A toy robot's chest rocks 13 degrees each way about an upright waist axis. This piece stays still inside it, and makes the arms swing. Datum: the waist axis is x = y = 0, rear is +y, and z is height above the floor.

It mounts on the gearbox's flat rear face at y = −4.4, 18.8 mm wide, z 92.2 to 99.8, with screw holes at x = ±6.5, z 94.7. On each side it must hold a 4 mm ball fore and aft at x = ±20.1, y = 0, z 98.3, and let it slide 0.6 mm outward and upward. It must also centre the chest on the waist axis, in a 3.16 mm eye at z 100.7 to 103.1; the chest sweeps all the room above z 100.7. The crank that rocks the chest turns above z 100.2, and reaches back to y = −1.8. Wires pass behind y = 5.

Worst loads: 24 N fore and aft at a ball, and with it 73 N at the eye, mostly sideways. 200,000 a year.

Balls slide in it and the chest turns on it, so I mould it in acetal, which runs well against plastic with a little grease.

A plate 2.6 mm thick spans both sides with its top at z 99.8, 0.9 mm under the moving chest and 0.4 mm under the crank. Each end has an open slot 4.2 mm wide, from x = 17.2 to 22.4. The ball has 0.1 mm on each side and is free to slide outward and upward. The prongs are 3.5 mm wide: 24 N at up to 3.5 mm from the slot's root gives about 16 MPa.

A 3 mm pin on the waist axis reaches up into the eye. There 73 N at 2.1 mm gives 58 MPa, near the limit for acetal, so it needs a test. A sharp corner at the pin's root would raise the stress there well above that figure, so the root has a 0.5 mm radius. Where the radius ends, 73 N at 1.6 mm gives 44 MPa, and the change of section still raises that about 1.5 times, to 66 MPa: the test stays. The radius clears the chest and the crank, but a thicker pin would not: the crank passes 0.3 mm in front of it.

A tab 1.5 mm thick lies on the gearbox and takes two screws. In the middle the plate ends at y = 2.6, clear of the wires.

The model, in CadQuery:

```python
"""Arm fork."""

import cadquery as cq

CLEAR_D = 2.5
TONGUE_Z = (100.7, 103.1)
BALL_R = 2
TURRET_Y = -7
KINGPIN_D = 3  # on the waist's axis, level with the crank: it takes the crank's push
KINGPIN_ROOT_R = 0.5  # eases the stress at the pin's root, and ends below the chest
CASE_HEAD = (9.4, 92.2, 99.8)
CASE_HEAD_T = 2.6
FORK_SCREW = (6.5, 94.7)
FORK_X, FORK_SLOT_X, FORK_W, FORK_T, FORK_TAB_T = 22.4, 17.2, 11.2, 2.6, 1.5

y, top, slot, inner = TURRET_Y + CASE_HEAD_T, CASE_HEAD[2], BALL_R + 0.1, CASE_HEAD[0] + 0.2
half = [(inner, y), (inner + 2, -FORK_W / 2), (FORK_X, -FORK_W / 2), (FORK_X, -slot), (FORK_SLOT_X, -slot), (FORK_SLOT_X, slot),
        (FORK_X, slot), (FORK_X, FORK_W / 2), (FORK_SLOT_X - 3, FORK_W / 2), (inner - 3, 2.6)]
plan = half + [(-u, v) for u, v in reversed(half)]

plate = (
    cq.Workplane("XY", origin=(0, 0, top - FORK_T))
    .polyline(plan).close().extrude(FORK_T)
    # outer corners
    .edges("|Z").filter(lambda e: abs(e.Center().x) > FORK_X - 0.1 and abs(e.Center().y) > FORK_W / 2 - 0.1)
    .fillet(1.5)
    # slot mouths
    .edges("|Z").filter(lambda e: abs(e.Center().x) > FORK_X - 0.1 and abs(e.Center().y) < slot + 0.1)
    .fillet(0.5)
    # slot floors
    .edges("|Z").filter(lambda e: abs(abs(e.Center().x) - FORK_SLOT_X) < 0.1 and abs(e.Center().y) < slot + 0.1)
    .fillet(1)
    # shoulders
    .edges("|Z").filter(lambda e: abs(e.Center().x) < FORK_SLOT_X - 2.9 and e.Center().y > 2.5)
    .fillet(2)
)

tab_z = CASE_HEAD[1] + 0.4
tab = (
    cq.Workplane("XY", origin=(0, y + FORK_TAB_T / 2, tab_z))
    .rect(2 * (inner - 0.04), FORK_TAB_T - 2 * 0.04)
    .workplane(offset=top - FORK_T - tab_z)
    .rect(2 * inner, FORK_TAB_T)
    .loft(ruled=True)
)

pin_top = TONGUE_Z[1] + 0.7
kingpin = (
    cq.Workplane("XZ")
    .polyline([(0, top), (KINGPIN_D / 2, top), (KINGPIN_D / 2 - 0.03, pin_top), (0, pin_top)]).close()
    .revolve(360, (0, 0, 0), (0, 1, 0))
    .faces(">Z").edges().fillet(0.4)
)

fork_holes = (
    cq.Workplane("XZ")
    .pushPoints([FORK_SCREW, (-FORK_SCREW[0], FORK_SCREW[1])])
    .circle(CLEAR_D / 2)
    .extrude(FORK_W, both=True)
)

result = (
    plate.union(kingpin)
    .edges(cq.selectors.BoxSelector((-2, -2, top - 0.1), (2, 2, top + 0.1), boundingbox=True))
    .fillet(KINGPIN_ROOT_R)
    .union(tab)
    .cut(fork_holes)
)
```
